- Rear cross piece of a quadcopter's pod. It holds the video antenna's socket and the receiver's aerial tube.
- Datum: midway between the side walls, on the axis of their 3.2 mm screw holes; x across, y aft along the roof's slope, which falls 11° toward the rear, z up at right angles to it.
- The walls are 28 mm apart and 4.4 mm thick. Each also has a 2.1 mm blind hole, 3.2 mm deep, at y = -6, z = 4.4.
- The socket points aft at x = -4, z = 3.7. It has a 1/4-36 thread, a hexagon 8 mm across flats in front and a 2 mm nut behind. It mustn't turn when an antenna is screwed on, and its cable end needs a tie.
- The aerial tube, 3.4 mm, passes x = -10.5, y = -3.5, z = -6.3 and rises 16° from the y axis toward the rear, which is 5° from level.
- The roof ends at y = -10.5.
- The 11 g antenna pulls down with 0.8 N, about 47 mm behind the screw axis.
- Make 200 a year, for outdoor use.

An antenna on a long lever tries to rotate this piece about its two screws, with 0.8 N × 47 mm = 38 N mm. Friction under the screw heads isn't trusted with that. An ear at each end carries a 2 mm dowel 7.4 mm from the screw axis, so each dowel takes about 2.6 N.

The body is a PETG block, 7 mm deep and 28 mm wide, with a threaded insert in each end. The socket's barrel passes through a closed bore in a 3 mm rear wall. Its hexagon lies in a pocket 8.2 mm wide, between cheeks 2.4 mm thick, which stop it from turning. A tab in front takes the tie.

A 3.6 mm hole guides the aerial tube at its 16° rise. The piece is printed solid on its rear face: the layers then run round the bore, and the pocket opens upward.

The model, in CadQuery:

```python
"""Antenna bracket. The rear cross piece, about its screws: a closed bore and a hexagon pocket for the antenna socket, a tab for its tie, two dowelled ears, and a hole for the aerial tube."""

import math
import cadquery as cq

INSERT_D = 4
INSERT_L = 4
POD_GAP = 28
PIN_D = 2
BRACKET_T, BRACKET_DROP, BRACKET_TAB = 7, 8.5, 2.5
BRACKET_PIN = (-6, 4.4)
EAR_T = 3.6
EAR_R = 2.6
SMA_X = -4
SMA_UP = 3.7
SMA_D = 6.35
SMA_FLATS = 8
SMA_WALL, SMA_RING, SMA_CHEEK = 3, 10.4, 2.3  # the wall that the socket passes through, and the height of its pocket's cheeks over the axis
SMA_CORNER = SMA_FLATS / math.sqrt(3)
AERIAL_X = -10.5
AERIAL_DROP = 5.3
AERIAL_D = 3.4
AERIAL_RISE = 16
AERIAL = cq.Plane(
    origin=(AERIAL_X, -BRACKET_T / 2, -AERIAL_DROP - 1),
    xDir=(1, 0, 0),
    normal=(0, math.cos(math.radians(AERIAL_RISE)), math.sin(math.radians(AERIAL_RISE))),
)


def rounded(corners, x, thickness):
    """A plate from x on, through (y, z, radius) corners."""
    plate = cq.Workplane("YZ", origin=(x, 0, 0)).polyline([c[:2] for c in corners]).close().extrude(thickness)
    for y, z, radius in corners:
        if radius:
            plate = plate.edges(cq.selectors.NearestToPointSelector((x + thickness / 2, y, z))).fillet(radius)
    return plate


def end_holes(width, spot, diameter, depth):
    """Blind holes from both ends of a cross piece, at spot (y, z)."""
    return (
        cq.Workplane("YZ", origin=(-width / 2, *spot))
        .circle(diameter / 2)
        .extrude(depth)
        .mirror("YZ", union=True)
    )


half, (pin_y, pin_z) = BRACKET_T / 2, BRACKET_PIN
wall, floor = half - SMA_WALL, SMA_UP - SMA_CORNER - 0.1
ear = rounded(
    [
        (0, -half, 0),
        (0, half, 0),
        (pin_y + EAR_R - 1, pin_z + EAR_R, 1),
        (pin_y - EAR_R, pin_z + EAR_R, 2),
        (pin_y - EAR_R, pin_z - EAR_R, 2),
        (-half, -half, 0),
    ],
    -POD_GAP / 2,
    EAR_T,
)
cheeks = cq.Workplane(origin=(SMA_X, 0, SMA_UP)).box(SMA_FLATS + 5, BRACKET_T, 2 * SMA_CHEEK)
ring = cq.Workplane("XZ", origin=(SMA_X, wall, SMA_UP)).circle(SMA_RING / 2).extrude(-SMA_WALL)
tab = cq.Workplane(origin=(SMA_X, -half - BRACKET_TAB / 2, floor - 2.4)).box(
    SMA_FLATS, BRACKET_TAB, 2.4, centered=(True, True, False)
)
pocket = (
    cq.Workplane("XZ", origin=(SMA_X, wall, SMA_UP))
    .transformed(rotate=(0, 0, 30))
    .polygon(6, (SMA_FLATS + 0.2) / math.cos(math.pi / 6))
    .extrude(BRACKET_T - SMA_WALL)
)
bore = cq.Workplane("XZ", origin=(SMA_X, 0, SMA_UP)).circle(SMA_D / 2 + 0.1).extrude(half, both=True)
aerial = cq.Workplane(AERIAL).circle(AERIAL_D / 2 + 0.1).extrude(1.5 * BRACKET_T, both=True)

# the cheeks are centred on the socket's axis, less their lower half
cheeks = cheeks.translate((0, 0, 0))
bracket = (
    cq.Workplane(origin=(0, 0, -BRACKET_DROP - 1))
    .box(POD_GAP, BRACKET_T, half + BRACKET_DROP + 1, centered=(True, True, False))
    .edges("|X")
    .chamfer(1)
    .union(ear)
    .union(ear.mirror("YZ"))
    .union(cheeks)
    .union(ring)
    .union(tab)
    .cut(pocket)
    .cut(bore)
    .cut(end_holes(POD_GAP, (0, 0), INSERT_D, INSERT_L + 0.5))
    .cut(end_holes(POD_GAP, BRACKET_PIN, PIN_D + 0.1, EAR_T))
    .cut(aerial)
)

result = bracket
```
